- Lifting handle on the lid of a 30 kg cart. Two people lift, one at each handle, but either must carry 295 N upward alone.
- Stands on a flat lid, 6 mm thick at this place. The lid has four 3.4 mm holes on a rectangle of 80 × 20 mm, centred under the handle; M3 screws come up from below and reach 6 mm past the lid.
- Opening for at least three gloved fingers: 65 mm along the 80 mm side, 30 mm high.
- Broad enough in the palm not to cut into it.
- Always in view, and wiped with disinfectant.
- 40 a year.

Comfort and a 295 N lift lead to a wide, thin strap. It is a bow 87 mm long, 43 mm high and 46 mm wide, with a constant 7 mm thickness. That leaves an opening of 73 × 36 mm.

Taken as a simple beam over the 80 mm between its feet, the strap sees 295 × 80 / 4 = 5,900 N mm. Its section modulus is 46 × 7² / 6 = 376 mm³, of which the rounded edges leave 366 mm³, so the stress is about 16 MPa. Aluminium 6061-T6 has ample reserve.

Each foot takes two blind M3 threads, 9 mm deep, in the middle of the 7 mm; 2 mm of metal stays on either side. Four screws share the lift at 74 N each, and no head shows.

The constant profile is milled through a block in one clamping, at several depths with a 12 mm cutter, and then faced to width. A corner-rounding cutter follows the edges of each side face. Radii of 13.5 mm outside and 6.5 mm inside keep the thickness even round the bends. It is painted.

The edges along both side faces of the strap are rounded to 2 mm, inside and outside the bow; square ones would cut into the fingers under 295 N. Only the undersides of the feet keep square edges, flat on the lid.

CAD program (OpenSCAD, mm):

```openscad
// Handle.

$fn = 96;

PITCH = 0.5;  // M3, ISO 261 coarse
HANDLE_SPAN = 87;
HANDLE_W = 46;
HANDLE_H = 43;
HANDLE_T = 7;
HANDLE_R = 13.5;
HANDLE_SCREW_D = 3;
HANDLE_SCREW_DEPTH = 9;
HANDLE_SCREW_Y = 10;
HANDLE_EDGE_R = 2;  // along both side faces, where the fingers curl round the strap
SIDES = [-1, 1];  // near, far
eps = 0.01;

// How deep a blind thread's core hole goes: its tap needs room under the tip.
function core_depth(depth) = depth + 3 * PITCH;

// The strap's cross-section: thickness along x, width along y.
module strap_section() {
    offset(r = HANDLE_EDGE_R)
        offset(delta = -HANDLE_EDGE_R)
            square([HANDLE_T, HANDLE_W], center = true);
}

module leg() {
    translate([(HANDLE_SPAN - HANDLE_T) / 2, 0, 0])
        linear_extrude(height = HANDLE_H - HANDLE_R + eps)
            strap_section();
}

module bend() {
    translate([HANDLE_SPAN / 2 - HANDLE_R, 0, HANDLE_H - HANDLE_R])
        rotate([90, 0, 0])
            rotate_extrude(angle = 90)
                translate([HANDLE_R - HANDLE_T / 2, 0])
                    strap_section();
}

module grip() {
    translate([0, 0, HANDLE_H - HANDLE_T / 2])
        rotate([0, 90, 0])
            linear_extrude(height = HANDLE_SPAN - 2 * HANDLE_R + 2 * eps, center = true)
                strap_section();
}

module tapped_hole(d, depth) {
    translate([0, 0, -eps]) {
        cylinder(d = d, h = depth + eps);
        cylinder(d = d - PITCH, h = core_depth(depth) + eps);
    }
}

difference() {
    union() {
        grip();
        for (m = [0, 1])
            mirror([m, 0, 0]) {
                leg();
                bend();
            }
    }
    for (i = SIDES, j = SIDES)
        translate([i * (HANDLE_SPAN - HANDLE_T) / 2, j * HANDLE_SCREW_Y, 0])
            tapped_hole(HANDLE_SCREW_D, HANDLE_SCREW_DEPTH);
}
```
